- Two parallel rails carry the spray pump under a drone's tank. This is one of them; 400 are needed a year.
- Datum: the rail's middle; y along it, z up.
- At each end it meets a 16 mm aluminium tube that lies level and square to it, with its axis at y = ±153.3.
- The pump's plate lies flat against the rail's underside, 8 mm below its axis. M4 bolts pass down through rail and plate at y = 65 and y = -15.
- Pump, plate and fittings weigh about 0.5 kg. A hard landing triples that, so allow 7.5 N on each rail.
- The pump shakes at 50 Hz, and the bolts must stay tight.
- Pesticide and fertiliser drip on it.

The plate sits 8 mm under the axis, which calls for a 16 mm tube. I take 6061 with a 1 mm wall, since it welds to its neighbours. Paint over the finished welds keeps pesticide and fertiliser off the metal. With 7.5 N in the middle of the span the bending moment is 0.6 N m, under 10 MPa even where the bolt holes cut the top and bottom of the wall.

The bolts are the harder question. Tightened across a hollow tube, an M4 would squash it and then work loose as the pump shakes. So the two cross holes are 7.1 mm, not 4.5: each takes a 7 mm sleeve, welded in, that carries the bolt's clamping force from top to bottom.

Both ends are coped square to the 16 mm cross tubes. They stop 3 mm short of those tubes' axes, so that the tips stay thick enough to weld. The sawn length is 300.6 mm.

The part in FreeCAD (millimetres):

```python
"""Pump rail."""

import math
import FreeCAD as App
import Part
from FreeCAD import Vector

X, Y, Z = Vector(1, 0, 0), Vector(0, 1, 0), Vector(0, 0, 1)


def sin(degrees):
    return math.sin(math.radians(degrees))


def cos(degrees):
    return math.cos(math.radians(degrees))


def tan(degrees):
    return math.tan(math.radians(degrees))


def four(x, y, about=(0, 0)):
    return [(about[0] + a * x, about[1] + b * y) for a in (1, -1) for b in (1, -1)]


GEAR_D = 16
BAR_WALL = 1
LEG_X = 157
LEG_Y = 60
KNEE_Z = 334
LEG_LEAN = 8.5
LEG_SPREAD = 38.5
CROSS_BAR_Z = 218
RAIL_X = 45
COPE_SHORT = 3  # a coped end stops this far from the axis of the tube that it meets
BOLT_SLEEVE_HOLE = 7.1
PUMP_Y = 25
RAIL_BOLTS = four(RAIL_X, 40, (0, PUMP_Y))


def holes(part, d, starts, way, depth):
    for start in starts:
        part = part.cut(Part.makeCylinder(d / 2, depth, start, way))
    return part


def leg_point(z, end=1):
    """A point on the axis of a landing leg, at height z on the drone; its y is also that of the cross tube at the rail's end."""
    run = (KNEE_Z - z) / cos(LEG_LEAN)
    return Vector(LEG_X + run * sin(LEG_LEAN), end * (LEG_Y + run * tan(LEG_SPREAD)), z)


PUMP_RAIL = (Y, leg_point(CROSS_BAR_Z).y, (X, X))


def coped_tube(axis, half, meets):
    tube = Part.makeCylinder(GEAR_D / 2, 2 * (half - COPE_SHORT), axis * (COPE_SHORT - half), axis)
    tube = holes(tube, GEAR_D - 2 * BAR_WALL, [axis * -half], axis, 2 * half)
    for end, way in zip((1, -1), meets):
        tube = holes(tube, GEAR_D, [axis * (end * half) - way * 40], way, 80)
    return tube


rail = coped_tube(*PUMP_RAIL)
rail = holes(rail, BOLT_SLEEVE_HOLE, [Vector(0, y, GEAR_D) for _, y in RAIL_BOLTS[:2]], Z * -1, 2 * GEAR_D)

result = rail
Part.show(result)
```
